Sixty times a year we need the plate that closes the left end of a coater's table axis and carries its motor beside it. y counts from the ball screw to the rear, z from the deck.

- **Bed:** its end face is 135 x 63, with M4 threads at y ±62.25, z 15 and 45.
- **Ball screw:** axis z 35. Its lock nut, 22 across, turns within the first 7 mm from the bed.
- **Motor:** on the bed's side, axis at y 111, z 35. Flange 60, spigot 50, four M5 on a 70 circle. It must shift 2 either way along y to tighten the belt.
- **Belt:** on the far side. The pulleys begin 12.5 from the bed's end face. Peak pull 133 N, 26 from that face.
- **Guard:** M4 pillars at y -45 and 55.5, z 10 and 64.

The table passes over at z 88. The deck ends 50 beyond the bed and at y 200. Expect some ink and solvent.

Screw and motor share one belt, so their axes must lie parallel. One flat plate across the bed's end face sets the motor square to it. It is milled from 10 mm 6061-T6 and anodised. That thickness leaves 2.5 mm before the pulleys.

The outline is 220 x 74 mm. It starts flush with the bed's front face and ends 14 mm past the motor's opening; the table clears its top by 14 mm. A 26 mm hole leaves 2 mm round the lock nut.

The motor's spigot sits in a slot 50.2 mm wide with 4 mm of travel, and its bolts in four slots of the same travel. The long slot guides the motor straight along the belt, so it can't drop or rise while the belt is tightened.

Above and below this slot 24 mm of plate remains in all. If that section took the whole tilting moment, 133 x 26 = 3,460 N mm over 24 x 10² / 6 = 400 mm³, it would see 9 MPa.

The M4 heads are sunk 4.5 mm, and four M4 threads take the guard's pillars.

CAD program (build123d, mm):

```python
"""Drive plate. Closes the bed's left end and carries the motor beside it, in slots that tighten the belt."""

import math
from build123d import *

X = Vector(1, 0, 0)
DOWN = (Align.CENTER, Align.CENTER, Align.MAX)  # hangs under its origin


def both(*sizes):
    """Each size to either side of the middle."""
    return sorted(side * size for size in sizes for side in (-1, 1))


def grid(xs, ys, zs):
    """Every point that these coordinates give; each is a number or a list."""
    xs, ys, zs = (v if isinstance(v, (list, tuple)) else [v] for v in (xs, ys, zs))
    return [Vector(x, y, z) for x in xs for y in ys for z in zs]


CLEARANCE = {3: 3.4, 4: 4.5, 5: 5.5, 6: 6.6, 8: 9}
COUNTERBORE = {3: 6.5, 4: 8, 5: 9.5, 6: 11}
BELT_PITCH = 3
PULLEY_TEETH = 30
SERVO_SPIGOT = 50
SERVO_BOLTS = both(70 / 2 * math.cos(math.radians(45)))
BED_W = 135
BED_FLOOR = 10
BED_WALL = 10.5
BED_END_SCREWS = both((BED_W - BED_WALL) / 2), (15, 45)
BED_AXIS = BED_FLOOR + 25  # height of the ball screw, on a BK12 support
END_T = 10
DRIVE_PLATE_W, DRIVE_PLATE_H = 220, 74
DRIVE_PLATE_Y = (DRIVE_PLATE_W - BED_W) / 2
BED_BELT_TEETH = 104
BED_MOTOR_Y = (BED_BELT_TEETH - PULLEY_TEETH) * BELT_PITCH / 2
TAKE_UP = 4
GUARD_SCREWS = ((-45, BED_MOTOR_Y / 2), (10, DRIVE_PLATE_H - 10))


def facing(point, way, across=None):
    """A place whose z points along way, and whose x along across."""
    return Location(Plane(Vector(point), x_dir=across, z_dir=way))


def bore(points, way, d, depth):
    """Flat-bottomed or through holes in a face that looks along way."""
    with Locations(*[facing(p, way) for p in points]):
        Cylinder(d / 2, depth, align=DOWN, mode=Mode.SUBTRACT)


def clear(points, way, m, through, head=0):
    """Clearance holes for screws, counterbored by head."""
    bore(points, way, CLEARANCE[m], through)
    if head:
        bore(points, way, COUNTERBORE[m], head)


with BuildPart() as plate:
    with BuildSketch(Plane.YZ):
        with Locations((DRIVE_PLATE_Y, DRIVE_PLATE_H / 2)):
            Rectangle(DRIVE_PLATE_W, DRIVE_PLATE_H)
        with Locations((0, BED_AXIS)):
            Circle(13, mode=Mode.SUBTRACT)
        with Locations((BED_MOTOR_Y, BED_AXIS)):
            SlotCenterToCenter(TAKE_UP, SERVO_SPIGOT + 0.2, mode=Mode.SUBTRACT)
            with Locations(*grid(SERVO_BOLTS, SERVO_BOLTS, 0)):
                SlotCenterToCenter(TAKE_UP, CLEARANCE[5], mode=Mode.SUBTRACT)
    extrude(amount=-END_T)
    clear(grid(-END_T, *BED_END_SCREWS), -X, 4, END_T, head=4.5)
    bore(grid(0, *GUARD_SCREWS), X, 4, END_T)  # M4

result = plate.part
```
